- The swivel pin of a mower's front caster. It also tells a sensor when the nose is lifted.
- Datum: top face of the caster's fork, on the swivel axis; z up.
- Fork: 3 mm steel with an 8.1 mm hole, held by a thin M8 nut, 4 mm high, underneath.
- Two bronze bushes, bore 10: one from z = 2 to 12, the other from z = 18 to 28. Their outer flange faces are 22 across.
- When the nose is lifted, the stem drops 6 mm and must then be held.
- A magnet, 4 across and 3 long, sits at the top. The sensor board's underside is at z = 39.5.
- Worst load: 133 N sideways at the wheel's axle, 55 mm below the datum.
- Turns endlessly; damp, some grit.
- 10,000 a year.

Everything on this pin is round, so I turn it from bar. Stainless 303 cuts cleanly, doesn't rust in the bushes and, being hardly magnetic, leaves the magnet's field alone.

The journal is 9.95 mm in the 10 mm bushes. The sideways push bends it most at the lower bush: 133 x 57 = 7.6 N m, or 78 MPa.

A collar, 16 mm across and 2 mm thick, sits between fork and bush and carries the mower's weight. It also spares the M8 end: the nut clamps the fork against it, and on a contact ring of 16 by 8.1 mm about 2.9 kN keeps the joint closed under 7.3 N m.

An 8 mm groove at z = 34 takes an E-clip, which lands on the upper bush after the 6 mm drop. The stem ends at z = 37.5, 2 mm below the board, with a 4.1 mm pocket for the magnet.

The part in FreeCAD (millimetres):

```python
"""Caster stem. Its collar sits on the fork at z = 0."""

import FreeCAD as App
import Part
from FreeCAD import Vector

CASTER_DROP = 6  # when the nose is lifted
FORK_TOP = 99
STEM_D, STEM_COLLAR, STEM_THREAD, STEM_TOP = 9.95, (16, 2), 8, 136.5  # with a thin nut, 4.7 clear of the stretched tyre
BUSH_FLANGE = (22, 3)
BUSH_TOWER_Z = 124
STEM_GROOVE = (8, 1.05)
MAGNET = (4, 3)  # north pole up


def turned(profile):
    """A profile of (radius, z) revolved about an upright axis."""
    points = [Vector(x, 0, z) for x, z in profile]
    face = Part.Face(Part.makePolygon(points + points[:1]))
    return face.revolve(Vector(0, 0, 0), Vector(0, 0, 1), 360)


STEM_CLIP_Z = BUSH_TOWER_Z + BUSH_FLANGE[1] + CASTER_DROP

r, collar, top, clip = STEM_D / 2, STEM_COLLAR[0] / 2, STEM_TOP - FORK_TOP, STEM_CLIP_Z - FORK_TOP
groove, pocket = STEM_GROOVE[0] / 2, MAGNET[0] / 2 + 0.05
stem = turned([(0, -STEM_THREAD), (3.2, -STEM_THREAD), (4, 0.8 - STEM_THREAD), (4, -2), (3.1, -2), (3.1, 0), (collar, 0), (collar, STEM_COLLAR[1]), (r, STEM_COLLAR[1]),  # M8 with its relief
               (r, clip), (groove, clip), (groove, clip + STEM_GROOVE[1]), (r, clip + STEM_GROOVE[1]), (r, top - 0.5), (r - 0.5, top),
               (pocket, top), (pocket, top - MAGNET[1]), (0, top - MAGNET[1])])

result = stem
Part.show(result)
```
